Design the piece that turns a piston's stroke into the inward and outward travel of three gripper jaws, 120° apart. Heights are from the floor on which the jaws slide, at the low end of the 8.8 mm stroke; sizes in mm.

- Jaws: each has a T-slot 12.7 wide and 3 thick behind 2.5 lips, with a 6.6 throat. The lips' inner face meets the floor at radius 14.18 and leans inward at 30° from the axis.
- Room above the floor: 17.5, up to a cover plate.
- Body: three guide flats 15 from the axis, midway between the jaws.
- Below the floor: an O-ring for a 12 rod at −2.1, and a 12 bush from −4.2 to −10.2.
- Piston: a 12 seat at −20.7, held by an M5 screw that reaches 7.5 in.
- Force: 1,399 N up, 1,320 N down. One stalled jaw may take it all, with up to 2,420 N sideways.
- 600 a year, greased, for millions of cycles.

Sliding under load on slopes, flats and rod calls for a hard skin, while the tapped end should stay tough. 16MnCr5, case hardened with the thread masked, gives both. The rod and head are turned as one piece; the flats and arms are milled; then the running faces are ground.

The head is 7.9 mm high: 17.5 less the 8.8 stroke and 0.4 free at each end. Each arm ends in a T-head 12 mm wide on a 6.1 mm neck, with 0.06 mm of play in the jaw's slot. If one jaw takes the whole pull, each wing carries 1,320 N, and 1,320 × 1.6 / (9.1 × 2.94²/6) gives about 160 MPa, the head's small corner trims left out.

Three flats at 14.95 mm and the bush share the side load. A stalled jaw's thrust slants down to the axis: at the low end of the stroke it crosses 6 mm below the floor, so even without friction the bush takes about 90% of it there, some 2,180 N or 30 MPa on its 12 × 6 mm. The rod is 11.95 mm, with a tapered tip to pass its seal and a relief under the head for the grinding wheel.

The part in FreeCAD (millimetres):

```python
"""Wedge. The rod's end on z = 0, the first arm toward +x. Side load goes to the head's flats and the bush."""

import math
import FreeCAD as App
import Part
from FreeCAD import Vector

JAWS, JAW_STROKE = 3, 5.1
THIRDS = [360 * k // JAWS for k in range(JAWS)]
SLOPE = 30  # of the wedge, from the axis; greased, the jaws close with 1670 N at friction 0.1 and 1340 N at 0.17
TAN = math.tan(math.radians(SLOPE))
STROKE = round(JAW_STROKE / TAN, 1)
PLAY = 0.05
BODY_H = 45.7
EDGE = 0.2
SLOT_H = 17.5
FLOOR = BODY_H - SLOT_H
GUIDE_R = 15  # to the three flats between the slots, on which the wedge's head runs
SEAT_Z = 6.3
ROD_D = 12
ROD_GROOVE_W = 2.5
ROD_LIP = 0.85
BUSH_L = 6
BUSH_TOP = FLOOR - ROD_GROOVE_W - 2 * ROD_LIP
BUSH_Z = BUSH_TOP - BUSH_L
BUSH_ROOM = 0.3  # the seat is so much deeper than the bush, so that the longest bush sold stays clear of the piston
HOUSING_Z = BUSH_Z - BUSH_ROOM
JAW_H = SLOT_H - PLAY
RAMP_TOP = 4.1  # where the slanted face would meet the jaw's top; the T-slot stays under the plate when open
RAMP_FOOT = RAMP_TOP + JAW_H * TAN
LIP_T = 2.5
TEE_T = 3
DISH = 2.1
PISTON_Z = SEAT_Z - DISH
WELL_Z = HOUSING_Z - STROKE - PISTON_Z
ROD_SEAT = 1.4
ROD_THREAD = 8.8
END_GAP = 0.4  # of the piston to the roof, and of the wedge to floor and plate, at the ends of the stroke
WEDGE_D, WEDGE_H, WEDGE_FLAT = 40, SLOT_H - STROKE - 2 * END_GAP, GUIDE_R - PLAY
ROD_Z = PISTON_Z + WELL_Z - ROD_SEAT
ROD_L = FLOOR + END_GAP - ROD_Z
ROD_LEAD, ROD_TIP_D, RELIEF_W, RELIEF_D = 0.7, 11.15, 1.1, 11.5
ARM_W, NECK_W, ARM_LEAD = 12, 6.1, 1
TEE_PLAY, LIP_ROOM = 0.06, 0.3
TAPS = {3: (2.5, 0.5), 4: (3.3, 0.7), 5: (4.2, 0.8), 6: (5, 1)}
POINT = 0.5 / math.tan(math.radians(70))  # length of a 140 degree drill point, for each mm of diameter
RUN_OUT = 3  # pitches that a blind hole is drilled past its thread
ORIGIN, X, Y, Z = Vector(0, 0, 0), Vector(1, 0, 0), Vector(0, 1, 0), Vector(0, 0, 1)


def drilled(size, thread):
    """Depth of the tap drill's full diameter under a thread of that length."""
    return thread + RUN_OUT * TAPS[size][1]


def turned(outline):
    """Solid of revolution about the z axis, from (radius, height) points."""
    points = [Vector(r, 0, z) for r, z in outline]
    return Part.Face(Part.makePolygon(points + points[:1])).revolve(ORIGIN, Z, 360)


def hole(d, depth, sink, drill, drill_depth):
    """Cutter down from z = 0: a chamfered mouth, d to depth, a smaller drill beyond, and the drill's point."""
    return turned([(0, 0), (d / 2 + sink, 0), (d / 2, -sink), (d / 2, -depth),
                   (drill / 2, -depth), (drill / 2, -drill_depth), (0, -drill_depth - POINT * drill)])


def tapped(size, thread, sink):
    return hole(size, thread, sink, TAPS[size][0], drilled(size, thread))


def ramp(foot, z=0.0):
    """Placement on a wedge slope through x = foot at height z: its x runs down the slope, its z points outward."""
    return App.Placement(Vector(foot, 0, z), App.Rotation(Y, 90 - SLOPE))


def block(y, z, width, height):
    """Box along the slope, centred on y, from z up."""
    return Part.makeBox(WEDGE_D, width, height, Vector(-WEDGE_D / 2, y - width / 2, z))


def rim(angle):
    """Point on the head's outer circle, at its underside."""
    a = math.radians(angle)
    return Vector(WEDGE_D / 2 * math.cos(a), WEDGE_D / 2 * math.sin(a), ROD_L)


WEDGE_RAMP = ramp(RAMP_FOOT, ROD_L - END_GAP)

rod = (ROD_D - PLAY) / 2

# head, with three flats that run in the body
half = 180 / JAWS - math.degrees(math.acos(WEDGE_FLAT / (WEDGE_D / 2)))
edges = []
for way in THIRDS:
    edges.append(Part.Arc(rim(way - half), rim(way), rim(way + half)).toShape())
    edges.append(Part.makeLine(rim(way + half), rim(way + 360 / JAWS - half)))
wedge = Part.Face(Part.Wire(edges)).extrude(Vector(0, 0, WEDGE_H))

# each arm: the slope that opens, its two sides, and two grooves whose flanks close
cutters = [block(0, LIP_T + TEE_T - TEE_PLAY / 2, WEDGE_D, WEDGE_H)]
for side in (-1, 1):
    cutters.append(block(side * ARM_W, -LIP_ROOM, ARM_W, WEDGE_H))
    cutters.append(block(side * (NECK_W + ARM_W / 2) / 2, -LIP_ROOM,
                         ARM_W / 2, LIP_ROOM + LIP_T + TEE_PLAY / 2))
for way in THIRDS:
    place = App.Placement(ORIGIN, App.Rotation(Z, way)) * WEDGE_RAMP
    for cutter in cutters:
        wedge = wedge.cut(cutter.transformed(place.toMatrix()))
wedge = wedge.removeSplitter()

top = ROD_L + WEDGE_H
ends = [e for e in wedge.Edges
        if abs(e.CenterOfMass.z - top) < 1e-3 and abs(e.Length - ARM_W) < 1e-3]
wedge = wedge.makeChamfer(ARM_LEAD, ends)  # leads the jaws on

# rod, with a lead for its seal and a relief for the grinding wheel
wedge = wedge.fuse(turned([(0, 0), (ROD_TIP_D / 2, 0), (rod, ROD_LEAD), (rod, ROD_L - RELIEF_W),
                           (RELIEF_D / 2, ROD_L - RELIEF_W), (RELIEF_D / 2, ROD_L), (0, ROD_L)]))
wedge = wedge.removeSplitter()
wedge = wedge.cut(tapped(5, ROD_THREAD, EDGE).rotated(ORIGIN, X, 180))

result = wedge
Part.show(result)
```
